- Job: the hand hold of a grab rail that clamps onto a bathtub's wall. The bather leans on it and steadies himself by it.
- Datum: the middle of the grip's axis, which is level.
- Each end is closed for good by a steel plug. Its spigot is 22.1 mm across and 20 mm long, and its flange, 25.4 mm across, stops on the end face.
- The two end faces lie 144 mm below the datum. Their axes are upright, parallel and 245 mm apart.
- Load: 1,100 N downward at the middle, or 200 N in any other direction.
- A soapy hand up to 100 mm broad must not slip.
- Warm water, soap and bath cleaner; bright look beside taps.
- Mass: at most 0.5 kg.
- 30,000 a year.

One piece of S235 steel tube, 25.4 x 1.5 mm, does the whole job. Its 22.4 mm bore takes the spigot with 0.3 mm of play, and its outside is flush with the flange. About 490 mm of it weighs 0.43 kg; solid bar would weigh 1.9 kg.

Two bends of 50.8 mm radius, twice the diameter, suit a mandrel bender with one set of tools. They leave 143 mm of straight grip and 93 mm of straight leg for the clamp dies.

A diamond knurl covers 140 mm of the grip, more than a broad hand. Its grooves sink 0.2 mm and its points rise as much. It is rolled after bending, so the bending tools hold plain tube.

As a simple beam at the knurl's roots, the grip sees 1,100 x 245 / 4 / 545 = 124 MPa, about half of yield. Nickel and chromium go on after the plugs are welded in.

The model, in build123d:

```python
"""Handle. The origin is the middle of the grip; x runs along its axis and y points up."""

from build123d import *

TUBE_D = 25.4
TUBE_WALL = 1.5
SPAN = 245  # between the tube ends
RISE = 147  # undersides of the plugs' flanges to the axis of the grip
TUBE_BEND_R = 2 * TUBE_D
KNURL_L, KNURL_PITCH, KNURL_STARTS = 140, 3.5, 36  # pitch along the grip; grooves of each hand
KNURL_DEPTH = 0.2  # the grooves sink and the points rise by this; rolled after bending
FLANGE_T = 3
LEG_L = RISE - FLANGE_T  # tube ends to the axis of the grip


def knurled_grip():
    """Round bar along x, covered with four-sided points between crossing grooves."""
    rows = round(KNURL_L / KNURL_PITCH)

    def node(i, j):  # half pitches along and around: in turn a crossing of grooves and a point
        radius = TUBE_D / 2 + (KNURL_DEPTH if (i + j) % 2 else -KNURL_DEPTH)
        return Vector((i - rows) * KNURL_PITCH / 2, 0, radius).rotate(Axis.X, j * 180 / KNURL_STARTS)

    flanks = [Face(Wire.make_polygon([node(i, j), node(i + along, j), node(i, j + around)]))
              for i, j, along in ((0, 1, 1), (1, 0, 1), (1, 0, -1), (2, 1, -1)) for around in (1, -1)]
    pattern = [Location((row * KNURL_PITCH, 0, 0), (start * 360 / KNURL_STARTS, 0, 0))
               for row in range(rows) for start in range(KNURL_STARTS)]
    ends = [Face(Wire.make_polygon([node(i, j) for j in range(2 * KNURL_STARTS)])) for i in (0, 2 * rows)]
    return Solid(Shell([place * flank for place in pattern for flank in flanks] + ends))


with BuildPart() as handle:
    with BuildLine() as path:
        FilletPolyline((-SPAN / 2, -LEG_L), (-SPAN / 2, 0), (SPAN / 2, 0), (SPAN / 2, -LEG_L), radius=TUBE_BEND_R)
    with BuildSketch(Plane.XZ.offset(LEG_L)), Locations((-SPAN / 2, 0)):
        Circle(TUBE_D / 2)
        Circle(TUBE_D / 2 - TUBE_WALL, mode=Mode.SUBTRACT)
    sweep(path=path.wire())
    # The knurled length takes the place of the plain tube
    Box(KNURL_L, 2 * TUBE_D, 2 * TUBE_D, mode=Mode.SUBTRACT)
    add(knurled_grip())
    Cylinder(TUBE_D / 2 - TUBE_WALL, KNURL_L, rotation=(0, 90, 0), mode=Mode.SUBTRACT)

result = handle.part
```
